This gear takes a servo motor's torque into the shoulder reducer of a robot arm. All distances are from the motor's flange face.

The motor shaft is 32 mm in diameter and ends at 58 mm, with a 10 mm key and an M8 thread in its end. Three reducer gears stand round the axis, 60.75 mm out: module 1.5, 63 teeth, 20°, with their teeth from 85 to 101 mm. A rotary seal for a 50 mm shaft sits from 10 to 18 mm and keeps the reducer's grease out of the motor. Grease must not get through along the motor shaft either; a bonded seal 1 mm thick is available for the screw.

Torque is 28 N m continuous and 70 N m at peak, at up to 4,200 rpm, reversing all day. We build 300 a year.

The centre distance leaves 18 teeth: 2 × 60.75 / 1.5 − 63. Their tip circle is 30 mm, smaller than the 32 mm motor shaft, so the teeth can't sit over it. I put them ahead of the shaft's end, beyond a neck, from 84 to 102 mm, which covers the mating gears by 1 mm at each side.

The hub is 50 mm across and serves as the seal's running land. The neck is 22.75 mm, just under the root circle, so hob and grinding wheel can run out over it. A 5 mm chamfer on the hub gives the hob room. The hub stands only 19 mm behind the teeth, so hob and wheel must be no more than 45 mm in diameter to clear it. At 70 N m the neck sees about 31 MPa in torsion.

The shaft's bore ends in a shoulder, so the keyway needs a groove at its end to run out into. The keyway's corners lie on a 39.9 mm circle, so in a 39 mm groove the slotting tool would strike the wall 0.4 mm deep. I made the groove 41 mm: it clears the corners by 0.6 mm and leaves 4.5 mm of hub around it. One M8 screw through the gear clamps it, on the bonded seal.

16MnCr5 is turned, keyed and hobbed soft, then case-hardened and ground, for teeth that mesh three times per turn.

The part in build123d (millimetres):

```python
"""Shoulder input gear."""

import math
from typing import NamedTuple
from build123d import *

LEAD = 0.5
PITCH = {3: 0.5, 4: 0.7, 5: 0.8, 6: 1, 8: 1.25, 10: 1.5, 12: 1.75, 16: 2}
CLEAR = {3: 3.4, 4: 4.5, 5: 5.5, 6: 6.6, 8: 9, 10: 11, 12: 13.5, 16: 17.5}
KEYWAY = {2: (1.2, 1), 3: (1.8, 1.4), 4: (2.5, 1.8), 5: (3, 2.3), 6: (3.5, 2.8), 8: (4, 3.3), 10: (5, 3.3)}  # DIN 6885: depth in shaft and hub


class Bolts(NamedTuple):
    """A set of screws: thread, length, the thickness that they clamp, and their places on the face."""

    m: int
    length: int
    grip: float
    places: tuple

    @property
    def thread(self):
        return math.ceil(self.length - self.grip + 1.5 * PITCH[self.m])

    @property
    def drilled(self):
        return self.thread + math.ceil(2 * PITCH[self.m])

    @property
    def dowel(self):
        """The place of a dowel on the screws' circle, midway between the first two."""
        (x, y), (u, v) = self.places[:2]
        return polar(math.hypot(x, y), math.degrees(math.atan2(y + v, x + u)))


def polar(r, angle):
    return r * math.cos(math.radians(angle)), r * math.sin(math.radians(angle))


def ring(pcd, count, start=0):
    return tuple(polar(pcd / 2, start + 360 * k / count) for k in range(count))


def facing(way, at, x=0, y=0):
    """The plane square to an axis at that coordinate, looking along `way`, with its origin at x, y of the other two axes."""
    sign = 1 if way[0] == "+" else -1
    if way[1] == "X":
        return Plane((at, x, y), (0, 0, 1), (sign, 0, 0))
    if way[1] == "Y":
        return Plane((x, at, y), (1, 0, 0), (0, sign, 0))
    return Plane((x, y, at), (1, 0, 0), (0, 0, sign))


class Motor(NamedTuple):
    """AC servo motor with brake and absolute encoder. Its flange face is z = 0, the shaft points up, the sockets to +x."""

    name: str
    side: float
    flange: float
    pcd: float
    m: int
    pilot: float
    pilot_h: float
    shaft: float
    shaft_l: float
    key: int
    end_m: int
    stator: float
    brake: float
    encoder: float
    socket: int
    grams: int


MOTOR_FITTINGS = "with shaft seal, 24 V brake and absolute encoder"
SHOULDER_MOTOR = Motor(f"AC servo motor 400 V 4.4 kW 28.4 N m, 1.25 N m/A, to 4500 rpm, {MOTOR_FITTINGS}", 180, 18, 200, 12, 114.3, 3.2, 32, 58, 10, 8, 165, 62, 36, 40, 26000)


class Cycloid(NamedTuple):
    """Two-stage cycloidal reducer with its own main bearings. The output face is z = 0, the input side is up."""

    name: str
    carrier: float
    body: float
    flange: float
    flange_z: tuple
    top: float
    case_bolts: Bolts
    carrier_bolts: Bolts
    module: float
    teeth: tuple  # of the pinion, and of what it drives
    gear_z: tuple
    second: int  # ratio of the cycloidal stage
    grams: int

    @property
    def centres(self):
        return self.module * sum(self.teeth) / 2


SHOULDER_GEAR = Cycloid("cycloidal reducer, size 320, 141 to 1, 3136 N m", 245, 280, 328, (60, 90), 120,
                        Bolts(12, 50, 30, ring(304, 16, 11.25)), Bolts(12, 50, 30, ring(210, 18)), 1.5, (18, 63), (124, 140), 40, 44300)
BACKLASH = 0.1
SHOULDER_SEAL = (50, 72, 8)
SHOULDER_OUT_Y = -185  # output face of the shoulder reducer
SHOULDER_MOTOR_Y = 40
CENTRE = ((0, 0),)


def holes(plane, section, places):
    """Cuts holes of that half section, (radius, height) from the mouth down, into the face `plane` of the piece being built."""
    tool = Solid.revolve(Face(Wire.make_polygon([(r, 0, z) for r, z in [(0, section[0][1]), *section, (0, section[-1][1])]])), 360, Axis.Z)
    with Locations(plane), Locations(*places):
        add(tool, mode=Mode.SUBTRACT)


def bored(plane, d, depth, places=CENTRE, above=0, lead=0):
    """Flat-bottomed holes; `above` clears what stands over the face, `lead` chamfers the mouth."""
    holes(plane, [(d / 2 + lead, 0), (d / 2, -lead), (d / 2, -depth)] if lead else [(d / 2, above), (d / 2, -depth)], places)


def outline(points, radius=0):
    """A polygon with rounded corners: one radius, or one for each corner."""
    radii = radius if isinstance(radius, (list, tuple)) else [radius] * len(points)
    face = Face(Wire.make_polygon(points))
    for point, r in zip(points, radii):
        if r:
            face = face.fillet_2d(r, [face.vertices().sort_by_distance(Vector(*point))[0]])
    return face if face.normal_at().Z > 0 else -face


def turned(points, radius=0, plane=Plane.XY, mode=Mode.ADD):
    """Revolves a half section of (radius, height) about the normal of `plane`."""
    revolve(plane.location * (Plane.XZ * outline(points, radius)), Axis(plane.origin, plane.z_dir), mode=mode)


def steps(*lands, inside=False):
    """A run of (diameter, from, to) as a half section; a fourth and fifth number chamfer that land's two ends."""
    points = []
    for d, low, high, *ends in lands:
        r, way = d / 2, 1 if inside else -1
        first, last = (*ends, 0, 0)[:2]
        points += [(r + way * first, low), (r, low + first)] if first else [(r, low)]
        points += [(r, high - last), (r + way * last, high)] if last else [(r, high)]
    return points


def half_section(outside, inside=None):
    """Closes an outer and an inner run, both rising, into one outline."""
    return outside + (inside[::-1] if inside else [(0, outside[-1][1]), (0, outside[0][1])])


def half_tooth(module, teeth, r):
    """Half the angle of an involute tooth at radius r, in degrees."""
    pressure = math.radians(20)
    pitch_r = module * teeth / 2
    at = math.acos(min(pitch_r * math.cos(pressure) / r, 1))
    return math.degrees((math.pi * module - 2 * BACKLASH) / (4 * pitch_r) + math.tan(pressure) - pressure - math.tan(at) + at)


def gear_outline(module, teeth):
    """Involute spur teeth, 20 degrees, with a tooth on +x."""
    pitch_r, step = module * teeth / 2, 360 / teeth
    tip, root = pitch_r + module, pitch_r - 1.25 * module
    foot = max(pitch_r * math.cos(math.radians(20)), root + 0.38 * module)
    flank = [(r, half_tooth(module, teeth, r)) for r in (foot, (foot + tip) / 2, tip)]
    heel = min(flank[0][1] + math.degrees(0.14 * module / root), 0.47 * step)
    edges = []
    for a in (k * step for k in range(teeth)):
        rising, falling = [polar(r, a - half) for r, half in flank], [polar(r, a + half) for r, half in flank[::-1]]
        edges += [Edge.make_line(polar(root, a - heel), rising[0]), Edge.make_three_point_arc(*rising), Edge.make_line(rising[2], falling[0]), Edge.make_three_point_arc(*falling),
                  Edge.make_line(falling[2], polar(root, a + heel)), Edge.make_line(polar(root, a + heel), polar(root, a + step - heel))]
    return Face(Wire(edges))


def hub_keyway(bore, key, low, high):
    """A keyway toward +x in a bore along z."""
    with Locations((0, 0, low)):
        Box(bore / 2 + KEYWAY[key][1], key, high - low, align=(Align.MIN, Align.CENTER, Align.MIN), mode=Mode.SUBTRACT)


CHIP_ROOM = 5


class Pinion(NamedTuple):
    """A gear on a motor's shaft, in the motor's frame: its lands (diameter, from, to) under the teeth."""

    motor: Motor
    module: float
    teeth: int
    lands: list
    face: tuple
    screw_l: int

    @property
    def tip(self):
        return self.module * (self.teeth + 2)

    @property
    def relief(self):
        """The groove that the keyway runs out into, clear of the keyway's corners."""
        return round(2 * math.hypot(self.motor.shaft / 2 + KEYWAY[self.motor.key][1], self.motor.key / 2) + 1), self.motor.shaft_l - CHIP_ROOM, self.motor.shaft_l


def input_gear(motor, gear, motor_y, out_y, seal, screw_l):
    face = (motor_y - out_y - gear.gear_z[1] - 1, motor_y - out_y - gear.gear_z[0] + 1)
    neck, shoulder = gear.module * (gear.teeth[0] - 2.5) - 0.5, motor.shaft_l + 7
    return Pinion(motor, gear.module, gear.teeth[0], [(seal[0], 6, shoulder, LEAD, 5), (neck, shoulder, face[0])], face, screw_l)


SHOULDER_PINION = input_gear(SHOULDER_MOTOR, SHOULDER_GEAR, SHOULDER_MOTOR_Y, SHOULDER_OUT_Y, SHOULDER_SEAL, 60)
p = SHOULDER_PINION

motor = p.motor
with BuildPart() as gear:
    turned(half_section(steps(*p.lands)))
    extrude(Plane.XY.offset(p.face[0]) * gear_outline(p.module, p.teeth), p.face[1] - p.face[0])
    bored(facing("-Z", p.lands[0][1]), motor.shaft, motor.shaft_l - p.lands[0][1], lead=LEAD)
    turned(half_section(steps(p.relief)), mode=Mode.SUBTRACT)
    hub_keyway(motor.shaft, motor.key, 0, motor.shaft_l - 1)
    Hole(CLEAR[motor.end_m] / 2)

result = gear.part
```
